Two aluminium uprights, each 12 mm thick, carry the bearings of a laboratory rocker's shaft, and a pair of spacers must hold their inner faces 52 mm apart within about 0.05 mm, because a wave washer behind the bearing in one upright, squeezed to about 1 mm, loads the bearings. At each end the spacer meets an 8 mm hole, 3 mm deep in the upright's inner face and chamfered by 0.4 mm at its mouth, with a 5.5 mm hole running on to the outer face. At mid-length it also carries the rocker's end stop, a rubber sleeve of 11.2 mm bore and 20 mm length that must stay put by its own grip; if the motor drives into the stop, its 9.4 N m on a 38 mm arm presses there with 250 N; the place is dry, at 5 to 40 °C, and 3,000 are needed a year.

Length is what matters here, so I turn the bar from free-cutting steel, with a square shoulder at each end to set the 52 mm.

Beyond the shoulders, 7.92 mm spigots enter the uprights' 8 mm holes and fix the bar sideways. They are 2.7 mm long in holes 3 mm deep, so the shoulders seat first and the spigots never touch bottom. An M5 thread, 13 mm deep in each end, takes a screw through the upright and pulls it against the shoulder.

The body is 12 mm thick. The rubber sleeve stretches by 0.8 mm over it and grips without glue. As a beam resting at its ends, the bar sees 250 x 52 / 4 = 3,250 N mm in the middle. Divided by a section modulus of 170 mm³ that is 19 MPa, which is low for steel. The drilled holes stop short of the middle.

Chamfers of 0.4 mm lead the spigots in.

CAD program (CadQuery, mm):

```python
"""Tie bar."""

import cadquery as cq

UPRIGHT_Y = 26
BAR_D = 12
SPIGOT_FIT = 7.92
SPIGOT_L = 3
BAR_END = UPRIGHT_Y + SPIGOT_L - 0.3
BAR_HOLE = (13, 16)
BREAK = 0.4


def tapped_hole(thread, depth, d=5, drill=4.2):
    """A blind tapped hole going down from z = 0."""
    return (
        cq.Workplane("XZ")
        .polyline([(0, 0), (0, -depth - 0.25 * drill), (drill / 2, -depth), (drill / 2, -thread), (d / 2, -thread), (d / 2, 0)])
        .close()
        .revolve(360, (0, 0, 0), (0, 1, 0))
    )


spigots = cq.Workplane("XY").cylinder(2 * BAR_END, SPIGOT_FIT / 2).edges("%CIRCLE").chamfer(BREAK)
hole = tapped_hole(*BAR_HOLE).translate((0, 0, BAR_END))

bar = (
    cq.Workplane("XY")
    .cylinder(2 * UPRIGHT_Y, BAR_D / 2)
    .edges("%CIRCLE")
    .chamfer(BREAK)
    .union(spigots)
    .cut(hole)
    .cut(hole.mirror("XY"))
)

result = bar
```
